Holding this bar against a mower's grip keeps the engine running, and letting go must stop it. It pivots in 5.5 mm holes in the inner sides of two handle tubes, those sides lying 205 mm each way from the middle; 132 mm up from the pivots is the 22 mm grip tube, straight for 166 mm each side of the middle. A steel tab fixed to its left leg, 52 mm from the pivot, takes the 60 N pull of the brake cable on an arm that falls from 41 to about 28 mm. The hand should need no more than 30 N, gloved or wet, and 200,000 are made a year.

A single bent wire can be hinge pin, lever and hand bar together. I take 5 mm S355, which can be welded to the cable tab, and zinc plate the two together.

The bar lies 132 mm from the pivots, the same distance as the grip, so it lands on the tube. On its longest arm the cable asks for 60 × 41 / 132 = 19 N, without friction.

The ends turn outward and reach 11 mm into the tubes. The legs are squeezed together to enter the holes and then spring out, so no fasteners are needed. Next to the tube they run 2 mm clear of it, which keeps the ends from working out. Higher up they step in to 188 mm from the middle.

The top corners have 30 mm bends, leaving a straight bar 316 mm long that rests wholly on the straight part of the grip. The small bends near the pivots share one radius, 5.5 mm.

CAD program (CadQuery, mm):

```python
"""Bail."""

import math

import cadquery as cq

tube_d = 22
upper_y = 216
grip_at = -764
bail_at = -632
bail_d = 5
bail_l = bail_at - grip_at
bail_y = 188
bail_bend, bail_corner, bail_knee = 5.5, 30, upper_y - tube_d / 2 - 4.5
bail_half = [(upper_y, 0), (bail_knee, 0), (bail_knee, 17), (bail_y, 36), (bail_y, bail_l)]
bail_corners = [cq.Vector(-y, z) for y, z in bail_half] + [cq.Vector(y, z) for y, z in bail_half[::-1]]
bail_radii = [bail_bend] * 3 + [bail_corner] * 2 + [bail_bend] * 3

# centre line in the YZ plane, with an arc tangent to both legs at each corner
path = cq.Workplane("YZ").moveTo(bail_corners[0].x, bail_corners[0].y)
for before, corner, after, radius in zip(bail_corners, bail_corners[1:], bail_corners[2:], bail_radii):
    back = (before - corner).normalized()
    ahead = (after - corner).normalized()
    setback = radius / math.tan(back.getAngle(ahead) / 2)
    start = corner + back * setback
    end = corner + ahead * setback
    path = path.lineTo(start.x, start.y).tangentArcPoint((end.x, end.y), relative=False)
path = path.lineTo(bail_corners[-1].x, bail_corners[-1].y).wire()

result = (
    cq.Workplane("XZ", origin=(0, -upper_y, 0))
    .circle(bail_d / 2)
    .sweep(path.val())
)
```
